This plate lies between the ankle joint and the carbon foot of a powered prosthesis. Ropes pull on its ends to tilt the foot, and it should flex a little in series with them. Datum: the joint's vertical axis, x toward the toe.

- Above: a 50 mm square flange, four M6 on a 36 mm square, centred on the datum.
- Below: the foot's flat keel, 67 mm wide, same bolts. It ends at x = -40, and from x = 28 it runs down toward the toe.
- Rear: two rope seats at x = -57, y = ±28.4. Each has a 10.95 mm body that enters 3 mm from below and a 13 mm flange that bears on the underside.
- Front: a pulley mount on top, two M5 at x = 59, y = ±14.
- Loads: 1,210 N upward at each seat in every stride, 1,300 N at overload; up to 1,400 N upward at the pulley.
- Width 80 mm at most; dry indoor use.
- 5 a year.

The plate is a double cantilever that must bend without tiring. A carbon laminate would need a lay-up of its own for five pieces, so I mill 7075-T6 along the grain.

It is 6 mm thick under the flange. From x = ±25 to ±50 it thins to 4 mm, because the bending moment falls toward the ropes, and the thinner ends add flex. The cut is from below, so the top stays one flat face for flange and pulley mount.

The worst section is at the rear bolt holes, where 58.8 mm of width is left. Ignoring the flange's help, 2,600 N × 39 mm gives 287 MPa, against a yield of about 500.

That covers an overload, not the strides. Each stride's 2,420 N gives 268 MPa there. Taken from slack ropes, that is 134 MPa to each side of the mean, where 7075-T6 lasts at about 120, and at less beside a hole. So the plate lasts only if the flange carries a good part of the moment.

At 72 mm wide, 2.1 mm of metal remains beside each 11 mm seat hole. The tail ends at x = -65, which leaves 2.5 mm behind the holes. The nose is rounded almost to a half circle. Fatigue life is still to be proved by cycling, with the flange bolted on, before anyone walks on the plate.

The part in build123d (millimetres):

```python
"""Spring plate."""

from build123d import *

DP_ARM = 57  # rear rope anchors, behind the joint
IE_ARM = 28.4  # rear anchors, to each side
CLEAR = {2.5: 2.9, 3: 3.4, 4: 4.5, 5: 5.5, 6: 6.6}
FLANGE = 50
FLANGE_HOLES = 36
FLANGE_BOLTS = [(x * FLANGE_HOLES / 2, y * FLANGE_HOLES / 2) for x in (1, -1) for y in (1, -1)]
PLATE_T, PLATE_END_T, PLATE_TAPER = 6, 4, (FLANGE / 2, 50)  # thinned from below between these x: its tail gives 1 mm at each push-off
PLATE_REAR, PLATE_NOSE, PLATE_W, PLATE_CORNER = -65, 72, 72, 3
ROPE_SEAT_HOLE = 11
BAIL_X = 59
BAIL_SCREW_Y = 14
ANCHORS = [(-DP_ARM, -IE_ARM), (-DP_ARM, IE_ARM)]
BAIL_HOLES = [(BAIL_X, -BAIL_SCREW_Y), (BAIL_X, BAIL_SCREW_Y)]
CUT = Mode.SUBTRACT
FROM_BASE = (Align.CENTER, Align.CENTER, Align.MIN)


def rod(d, at, along, length, mode=Mode.ADD):
    with Locations(Plane(at, z_dir=along)):
        Cylinder(d / 2, length, align=FROM_BASE, mode=mode)


def disc(d, z0, z1, at=(0, 0), mode=Mode.ADD):
    rod(d, (*at, z0), (0, 0, z1 - z0), abs(z1 - z0), mode)


def outline(points, plane=Plane.XY):
    """A face from corners (x, y) or (x, y, radius)."""
    with BuildSketch(plane) as face:
        with BuildLine():
            Polyline([p[:2] for p in points], close=True)
        make_face()
        for p in points:
            if len(p) > 2 and p[2]:
                fillet(face.vertices().sort_by_distance((*p[:2], 0))[0], p[2])
    return face.sketch


def plate_outline():
    w = PLATE_W / 2
    return [(PLATE_REAR, -w, PLATE_CORNER), (PLATE_NOSE, -w, w - 0.5), (PLATE_NOSE, w, w - 0.5), (PLATE_REAR, w, PLATE_CORNER)]


root, land = PLATE_TAPER
thinned, end = PLATE_T - PLATE_END_T, PLATE_NOSE + 1
with BuildPart() as plate:
    extrude(outline(plate_outline()), PLATE_T, dir=(0, 0, 1))
    for side in (1, -1):
        extrude(outline([(side * root, 0), (side * land, thinned), (side * end, thinned), (side * end, 0)], Plane.XZ), PLATE_W, both=True, mode=CUT)
    for d, places in ((CLEAR[6], FLANGE_BOLTS), (CLEAR[5], BAIL_HOLES), (ROPE_SEAT_HOLE, ANCHORS)):
        for at in places:
            disc(d, 0, PLATE_T, at, CUT)

result = plate.part
```
